A black helmet closes the top of our pet robot's white head and frames its tilting camera. Datum: floor, midway between the axles; x left, y back, z up.

The white shell below ends in a seam, level at z 60.7 in front. From y -33 the seam climbs through z 83.7 at y -24 and 92.6 at y -1.5 to 97 at y 28. There the shell's outside is at x ±44 (y -35), ±46.4 (y -4) and ±44.3 (y 24). Hollow towers in it take 2 mm screws from below and meet the cap at (±33, -35, 78) and (±32, 24, 97).

The camera's face is a ball of 42.5 mm radius about y -15, z 66, cut flat at x ±18.5, and tilts from 4° down to 46° up. An 11.2 mm sensor dome, centred 20° above level, stands 2.4 mm proud of it. Each ear has a tongue with an upright 4.3 mm hole at (±39.8, 1), z 85.6 to 87.7, which the cap must pin against 25 N outward. A child may pull on the helmet with 50 N. Total height stays under 140 mm. 50,000 a year.

The helmet is seen from all sides, so nothing may show on it, and everything that holds it sits inside. It is moulded in black ABS in a two-plate tool parted along the seam. The cavity shuts off against the core to form the window.

Three stepped tiers with 1.2 mm edges give the helmet its shape, with a top at about 120 mm. Walls are 2.5 mm, and 3 mm under the crest. Around the camera the inside follows a ball of 43.1 mm, which leaves a running gap of 0.6 mm. The window reaches far enough up for the sensor dome to clear it by about 0.4 mm at 46°.

Four posts of 4.4 mm dip 1 mm into the towers and centre the cap. Two keys of 4 mm, each backed by a gusset, drop through the ears' tongues as the cap goes on. At 25 N a key sees 2 MPa of shear, but bending decides: the tongue pulls about 12.5 mm below the key's root in the roof, and these 310 N mm put about 25 MPa on key and gusset. ABS yields at about 40 MPa, so the key holds.

CAD program (CadQuery, mm):

```python
"""Head cap."""

import math
import cadquery as cq

DRAFT = 0.7  # degrees, on hidden walls, posts and bores
PILOT = 1.6
POST = 4.4
TILT_Y, TILT_Z = -15, 66
HEAD_WALL, CREST_EXTRA, EDGE_R = 2.5, 0.5, 1.2  # the crest's wall is that much thicker
SEAM_Z = 60.7
SEAM_R = 2.5
SEAM = [(-33.3, SEAM_Z), (-32.5, 69.5), (-29.8, 77.6), (-24, 83.7), (-14.8, 89), (-1.5, 92.6), (13.5, 94.9), (28, 97), (70, 100)]  # y, z: over the ears
BAND_PLAN = [(37.5, -62, 50), (41.7, -47, SEAM_Z), (44, -35, 70), (45.6, -20, 85), (46.4, -4, 92), (46, 12, 95), (44.3, 24, 97), (40.3, 34, 98), (32, 43, 98), (18, 47.4, 98), (0, 48.2, 98)]
STEP_PLAN = [(33.3, -62, SEAM_Z), (36.1, -52, SEAM_Z), (38.4, -42, SEAM_Z), (40.2, -25, 100), (41.4, -5, 105), (41.2, 10, 108), (39.8, 22, 110), (36, 32, 111), (28.5, 39, 112), (16, 42.6, 112), (0, 43.6, 112)]
CREST_PLAN = [(27, -64), (30.8, -54), (32, -42), (32.3, -20), (32, 10), (30, 25), (22, 34.7), (11.5, 38.8), (0, 40)]
CREST_LEVELS = [(54, 0.6, 3), (75, 0.3, 2.5), (92, -0.1, 2), (101, -0.8, 0.5), (108, -2.8, -3), (115, -7, -8.5), (123, -13, -15.5)]  # z, and how far its side and its back stand off that plan
CROWN_X = 50
BAND_ROOF = [(-46.9, 55, 0), (-46.4, 66, 0), (-44, 76.5, 0), (-38.3, 85, 0), (-28.5, 93, 0), (-16, 98, 0), (-2, 101.2, 0), (13, 103.7, 0), (30, 106, 0), (58, 108.5, 0)]
STEP_ROOF = [(-53.3, 55, 2), (-52.8, 66, 2), (-51.6, 73, 2), (-48.7, 81, 2), (-42.5, 90, 2), (-31.8, 97.6, 2), (-19.5, 102.5, 2), (-6, 105.9, 2), (8, 108.8, 2), (22, 111.3, 2), (36, 113.2, 2), (58, 115, 2)]
CREST_X = 36
CREST_ROOF = [(-60.2, 55, 7.4), (-59.7, 65, 7.4), (-58.2, 74.4, 7.4), (-53.3, 87.4, 7.6), (-46.7, 96.7, 8), (-39.4, 103.3, 8.6), (-32.1, 107.8, 9.3), (-23.4, 111.2, 10), (-10, 114.5, 11), (7, 117.4, 11.4), (20, 119.1, 11.4), (34, 120, 11.4), (58, 120.5, 11.4)]
WINDOW = [(41, 15.2, -9.6, 67.5, 4.5, 5.5), (50, 21.2, -21.4, 83, 7, 10)]  # on balls about the tilt axis: radius, half width, lower and upper angle, lower and upper corner
FACE_R, FACE_GAP = 42.5, 0.6
CAP_POSTS = [(33, -35, 78), (-33, -35, 78), (32, 24, 97), (-32, 24, 97)]  # x, y, z where cap and tower meet
EAR_Y = 1
EAR_Z = 65.7
EAR_R = 23.2
KEY_X = 39.8
KEY_Z = 85.6
KEY_D = 4
X = cq.Vector(1, 0, 0)
TILT_AT = cq.Vector(0, TILT_Y, TILT_Z)


def slope(degrees):
    return math.tan(math.radians(degrees))


def peg(at, d, length, draft=DRAFT):
    """A round post or hole of diameter d at its start, which narrows by the draft."""
    return cq.Solid.makeCone(d / 2, d / 2 - length * slope(draft), length, cq.Vector(at))


def pilot(at, d=PILOT, depth=7):
    """A screw's pilot hole with its lead-in; it has the size d at 2 below its mouth."""
    return turned([(d / 2 + 0.3, -0.1), *[(d / 2 + (2 - h) * slope(DRAFT), h) for h in (0.2, depth)]], at)


def turned(rows, at=(0, 0, 0)):
    """A solid of revolution from rows of radius and height."""
    points = [(0, rows[0][1]), *rows, (0, rows[-1][1])]
    return cq.Workplane("XZ", origin=at).polyline(points).close().revolve(360, (0, 0, 0), (0, 1, 0))


def pad(at, width, depth, length, draft=DRAFT):
    """A rib, pad or pocket: width by depth at its start, which narrows by the draft."""
    less = length * slope(draft)
    return (
        cq.Workplane("XY", origin=at)
        .rect(width, depth)
        .workplane(offset=length)
        .rect(width - 2 * less, depth - 2 * less)
        .loft(ruled=True)
    )


def ball(radius, at=(0, 0, 0)):
    return cq.Workplane(cq.Plane(at, (0, 1, 0), (1, 0, 0))).sphere(radius)


def knots(line):
    run = [0]
    for a, b in zip(line, line[1:]):
        run.append(run[-1] + math.dist(a[:2], b[:2]))
    return run


def normals(line):
    """Unit vectors to the right of a flat curve, at its points."""
    run = knots(line)
    curve = cq.Edge.makeSpline([cq.Vector(*p[:2]) for p in line], parameters=run)
    tangents = [curve.tangentAt(k, mode="parameter") for k in run]
    return [cq.Vector(t.y, -t.x) for t in tangents]


def shut(points, spacing, corners=()):
    """A spline through the points, closed by straight lines over the corners."""
    points = [cq.Vector(p) for p in points]
    ends = [points[-1], *[cq.Vector(c) for c in corners], points[0]]
    return cq.Wire.assembleEdges([cq.Edge.makeSpline(points, parameters=knots(spacing)), *(cq.Edge.makeLine(a, b) for a, b in zip(ends, ends[1:]))])


def both_sides(plan):
    return [*plan, *[(-p[0], *p[1:]) for p in plan[-2::-1]]]


def tier_walls(plan, lean, wall, z0, z1):
    """The upright walls of a tier; they lean outward by so many degrees as they rise."""
    plan = both_sides(plan)
    ways = normals(plan)
    return cq.Solid.makeLoft([shut([cq.Vector(x, y, h) + n * (slope(lean) * (h - z) - wall) for (x, y, z), n in zip(plan, ways)], plan) for h in (z0, z1)], True)


def tier_roof(line, wall, corners, half=CROWN_X):
    """All that lies under or behind a crowned side line."""
    ways = normals(line)
    wires = []
    for side in (-1, 0, 1):
        points = [(side * half, y + n.x * (wall + drop * abs(side)), z + n.y * (wall + drop * abs(side))) for (y, z, drop), n in zip(line, ways)]
        wires.append(shut(points, line, [(side * half, *c) for c in corners]))
    return cq.Solid.makeLoft(wires)


def crest_walls(wall):
    """The crest's walls, upright in front and leaning in ever more toward the top."""
    half, back, wires = CREST_PLAN[2][0], CREST_PLAN[-1][1], []
    for z, side, rear in CREST_LEVELS:
        inset = wall * (1.2 if z > 105 else 1)
        plan = [(x * (half + side - inset) / half, y + (rear - inset) * min(max((y + 20) / (back - 10), 0), 1), z) for x, y in CREST_PLAN]
        wires.append(shut(both_sides(plan), both_sides(CREST_PLAN)))
    return cq.Solid.makeLoft(wires)


def is_rim(edge):
    box = edge.BoundingBox()
    return box.zlen > 20 and box.ylen > 30


def tier(walls, roof, radius):
    """A tier is what lies within its walls and under its roof; the edge where they meet is rounded."""
    solid = cq.Workplane(obj=walls).intersect(roof)
    if radius:
        solid = solid.edges().filter(is_rim).fillet(radius)
    return solid.solids().val()


def helmet(wall=0):
    """The cap's outside or, with a wall, the room in it."""
    low, radius = 50 - wall, 0 if wall else EDGE_R
    band = tier(tier_walls(BAND_PLAN, -1, wall, low, 125), tier_roof(BAND_ROOF, wall, [(58, low + 1), (-30, low + 1)]), radius)
    step = tier(tier_walls(STEP_PLAN, -1.5, wall, low, 125), tier_roof(STEP_ROOF, wall, [(58, low + 2), (-30, low + 2)]), radius)
    crest = tier(crest_walls(wall), tier_roof(CREST_ROOF, wall and wall + CREST_EXTRA, [(58, low + 3), (-30, low + 3)], CREST_X), radius)
    return band.fuse(step, crest)


def below_seam():
    """All that lies on the white side of the seam."""
    run = knots(SEAM)
    arch = cq.Edge.makeSpline([cq.Vector(-70, y, z) for y, z in SEAM], parameters=run)

    # where the corner's round, which also touches the level front seam, meets the arch
    low, high = 0, run[1]
    for _ in range(50):
        at = (low + high) / 2
        centre = arch.positionAt(at, mode="parameter") + X.cross(arch.tangentAt(at, mode="parameter")) * SEAM_R
        if centre.z < SEAM_Z + SEAM_R:
            low = at
        else:
            high = at

    arch = arch.trim(at, run[-1])
    foot = cq.Vector(-70, centre.y, SEAM_Z)
    corner = cq.Edge.makeTangentArc(foot, cq.Vector(0, 1, 0), arch.startPoint())
    ends = [arch.endPoint(), cq.Vector(-70, SEAM[-1][0], 0), cq.Vector(-70, -80, 0), cq.Vector(-70, -80, SEAM_Z), foot]
    lines = [cq.Edge.makeLine(a, b) for a, b in zip(ends, ends[1:])]
    face = cq.Face.makeFromWires(cq.Wire.assembleEdges([arch, *lines, corner]))
    return cq.Solid.extrudeLinear(face, X * 140)


def on_ball(x, angle, radius):
    """The point at x and so many degrees above straight ahead, on a ball about the tilt axis."""
    r = math.sqrt(radius**2 - x**2)
    return TILT_AT + cq.Vector(x, -r * math.cos(math.radians(angle)), r * math.sin(math.radians(angle)))


def window():
    """The bevelled opening for the camera's face."""
    rings, bulge = [], 1 - math.sqrt(0.5)
    for radius, half, low, high, r0, r1 in WINDOW:
        a0, a1 = (math.degrees(r / radius) * 1.1 for r in (r0, r1))
        side = [(half, low + a0 + (high - a1 - low - a0) * k / 4) for k in range(5)]
        rim = [(0, low), (half - r0, low), (half - r0 * bulge, low + a0 * bulge), *side, (half - r1 * bulge, high - a1 * bulge), (half - r1, high - 0.3), (0, high)]
        points = [on_ball(x, a, radius) for x, a in both_sides(rim)[:-1]]
        rings.append(points[1:] + points[:2])
    out = on_ball(0, 30, 1) - TILT_AT
    inner, outer = ([TILT_AT + out * far + (p - TILT_AT - out * (p - TILT_AT).dot(out)) * size for p in ring] for ring, far, size in zip(rings, (15, 60), (0.6, 1.05)))
    corners = (0, 2, 6, 8, 10, 12, 16, 18, 20)
    wires = []
    for ring in (inner, *rings, outer):
        edges = [cq.Edge.makeSpline(ring[i : j + 1], parameters=list(range(j - i + 1))) for i, j in zip(corners, corners[1:])]
        wires.append(cq.Wire.assembleEdges(edges))
    return cq.Solid.makeLoft(wires, True)


def ear_key(side):
    """A peg with a gusset; as the cap goes on, it drops through the ear's upper tongue"""
    tip, foot = KEY_Z - 1.6, EAR_Z + EAR_R + 0.4
    key = turned([(KEY_D / 2 - 0.9, tip), (KEY_D / 2 - 0.02, tip + 1.2), (KEY_D / 2 + 0.2, 106)], (side * KEY_X, EAR_Y, 0))
    gusset = pad((side * (KEY_X + 1.8), EAR_Y, foot), 3.6, 1.8, 14, -0.55)
    return [key, gusset]


posts = [peg(at, POST, 25, -DRAFT) for at in CAP_POSTS]
key_room = helmet(HEAD_WALL / 2)
keys = [solid.intersect(key_room).val() for side in (1, -1) for solid in ear_key(side)]
room = helmet(HEAD_WALL).fuse(ball(FACE_R + FACE_GAP, TILT_AT).val()).cut(*posts)

cap = (
    cq.Workplane(obj=helmet())
    .cut(cq.Workplane(obj=room))
    .cut(below_seam())
    .cut(window())
    .union(cq.Workplane().newObject(keys))
)
for at in CAP_POSTS:
    cap = cap.cut(pilot(at, depth=9))

result = cap
```
